Design the piston for a balancing cylinder that pulls. Oil at up to 220 bar stands on its rod side and air on the other, so it's loaded with 70 kN, always the same way. The bore is 75 and the stroke 240. The rod is 40 across and steps down at its shoulder to a pilot of 32, 14 long, which carries an O-ring; then come a thread relief, 4 long, and M30×2, which ends 45 from the shoulder. This joint is tightened to 500 Nm, and the only access is from the air side. Bought parts to house: a cup seal 63 × 75 × 9 and two guide strips, 9.7 wide and 1.5 thick. The robot it serves works several shifts a day. Yearly need: 400.

Continuously cast ductile iron is dense enough to hold oil and runs kindly in a steel bore if a guide ever wears through, so I turn the piston from that bar.

It's 45 mm long, as long as the rod's end. That just takes the seal in the middle with a guide on each side, and the guides keep the piston from tilting. The body is 74.4 across, 0.3 clear of the bore all round, so only the strips touch. The seal's groove is 63 across and 10 wide.

A 32 mm bore, 15 deep, fits over the rod's pilot. It centres the piston and gives the O-ring its sealing face. The thread behind it takes the preload of about 100 kN with 100 000 / (π × 29 × 25) = 44 MPa of shear. For the 500 Nm there are four holes in the air-side face, 10 across and 12 deep on a 50 circle, for a pin spanner. They stay out of the oil.

CAD program (build123d, mm):

```python
"""Piston. Its air side lies at z = 212, and the rod's shoulder bears on its other end, at z = 257."""

import math
from collections import namedtuple
from build123d import *

def polar(r, angle, centre=(0, 0)):
    return (centre[0] + r * math.cos(math.radians(angle)), centre[1] + r * math.sin(math.radians(angle)))


def circle_of(count, pcd, first=None):
    """Evenly spaced holes; they straddle the x axis unless the first one's angle is given."""
    return [polar(pcd / 2, (180 / count if first is None else first) + 360 * k / count) for k in range(count)]


LEAD_IN = 1
PITCH = {3: 0.5, 4: 0.7, 5: 0.8, 6: 1, 8: 1.25, 10: 1.5, 12: 1.75, 16: 2, 20: 2.5, 24: 3}
NOTCH_D = 8
BARREL_BORE = 75
PISTON_AT = 212
PISTON_LONG = 45
PISTON_THREAD = 30
Flat = namedtuple("Flat", "name size top floor spots corner", defaults=(10,))
Holes = namedtuple("Holes", "name d top deep spots kind pitch", defaults=("drilled", None))  # drilled, blind, pointed, flat, bored, reamed, reamed blind, notch, tapped, tapped through
BELOW = Plane((0, 0, 0), (1, 0, 0), (0, 0, -1))


def pitch_of(holes):
    return holes.pitch or PITCH[holes.d]


def cut_features(side, features):
    """Cuts the seats, flats and holes of one side into the part that is being built."""
    tools = []
    for f in features:
        if isinstance(f, Holes):
            steps = [(f.d / 2, 0), (f.d / 2, -f.deep)]
            if f.kind == "tapped":
                core = (f.d - pitch_of(f)) / 2
                steps += [(core, -f.deep), (core, -f.deep - 3 * pitch_of(f))]
            if f.kind == "bored":
                steps[:1] = [(f.d / 2 + LEAD_IN, 0), (f.d / 2, -LEAD_IN)]
            if f.kind == "notch":
                steps[:1] = [(NOTCH_D / 2 + 0.5, 0.5), (f.d / 2, (f.d - NOTCH_D) / 2)]
            tool, z = turned([(0, steps[0][1]), *steps, (0, steps[-1][1] - 0.3 * f.d * (f.kind == "pointed"))]), f.top
        elif isinstance(f, Flat):
            tool, z = pad(*f.size, f.corner, 0, f.top - f.floor, 0), f.floor
        elif f.long:
            tool, z = oblong(f.long, f.d, f.top - f.floor, f.angle), f.floor
        else:
            mouth = [(f.d / 2, f.top - LEAD_IN), (f.d / 2 + LEAD_IN, f.top)] if f.fit else [(f.d / 2, f.top)]
            tool, z = turned([(f.island / 2, f.floor), (f.d / 2, f.floor), *mouth, (f.island / 2, f.top)]), 0
        tools += [side.location * Pos(x, y, z) * tool.solid() for x, y in f.spots]
    add(tools, mode=Mode.SUBTRACT)


def outline(points, plane=Plane.XY):
    """A sketch through (x, y) or (x, y, corner radius)."""
    with BuildSketch() as sketch:
        with BuildLine():
            Polyline(*[p[:2] for p in points], close=True)
        make_face()
        for p in points:
            if len(p) > 2 and p[2]:
                fillet(sketch.vertices().sort_by_distance((*p[:2], 0))[0], p[2])
    face = sketch.face()
    return plane * (face if face.normal_at().Z > 0 else -face)


def turned(profile):
    """A body of revolution about z through (radius, z) or (radius, z, corner radius)."""
    with BuildPart() as part:
        revolve(outline(profile, Plane.XZ), Axis.Z)
    return part.part


def ring(bore, outer, z0, z1):
    return turned([(bore / 2, z0), (outer / 2, z0), (outer / 2, z1), (bore / 2, z1)])


def pad(long, wide, corner, root, face, draft=3):
    """A drafted pad with round corners, of this size at its face."""
    wider = abs(face - root) * math.tan(math.radians(draft))
    with BuildPart() as part:
        with BuildSketch(Plane.XY.offset(root)):
            RectangleRounded(long + 2 * wider, wide + 2 * wider, corner + wider)
        if draft:
            with BuildSketch(Plane.XY.offset(face)):
                RectangleRounded(long, wide, corner)
            loft(ruled=True)
        else:
            extrude(amount=face - root)
    return part.part


def oblong(long, wide, high, angle=0, taper=0):
    with BuildPart() as part:
        with BuildSketch():
            SlotOverall(long, wide, rotation=angle)
        extrude(amount=high, taper=taper)
    return part.part


PISTON_SEAL = (63, BARREL_BORE, 9)
PISTON_SEAL_AT = PISTON_AT + 18
PISTON_GUIDES_AT = (PISTON_AT + 4, PISTON_AT + 31)
GUIDE_T = 1.5
GUIDE_GAP = 0.3
PISTON_GUIDE = 9.7
PISTON_PILOT = (32, 14)  # centres the piston and carries its O-ring
PISTON_JIG = [(BELOW, [Holes("spanner holes", 10, -PISTON_AT, 12, circle_of(4, 50), "blind")])]
PISTON_GROOVES = [*[(BARREL_BORE - 2 * GUIDE_T, z, z + PISTON_GUIDE + 0.2) for z in PISTON_GUIDES_AT], (PISTON_SEAL[0], PISTON_SEAL_AT, PISTON_SEAL_AT + PISTON_SEAL[2] + 1)]

r, pilot, top = BARREL_BORE / 2 - GUIDE_GAP, PISTON_PILOT[0] / 2, PISTON_AT + PISTON_LONG
with BuildPart() as piston:
    add(turned([(PISTON_THREAD / 2, PISTON_AT), (r - 1, PISTON_AT), (r, PISTON_AT + 1), (r, top - 1), (r - 1, top), (pilot + 0.7, top), (pilot, top - 2),
                (pilot, top - PISTON_PILOT[1] - 1), (PISTON_THREAD / 2, top - PISTON_PILOT[1] - 1)]))
    add([ring(d, BARREL_BORE, z0, z1) for d, z0, z1 in PISTON_GROOVES], mode=Mode.SUBTRACT)
    cut_features(*PISTON_JIG[0])

result = piston.part
```
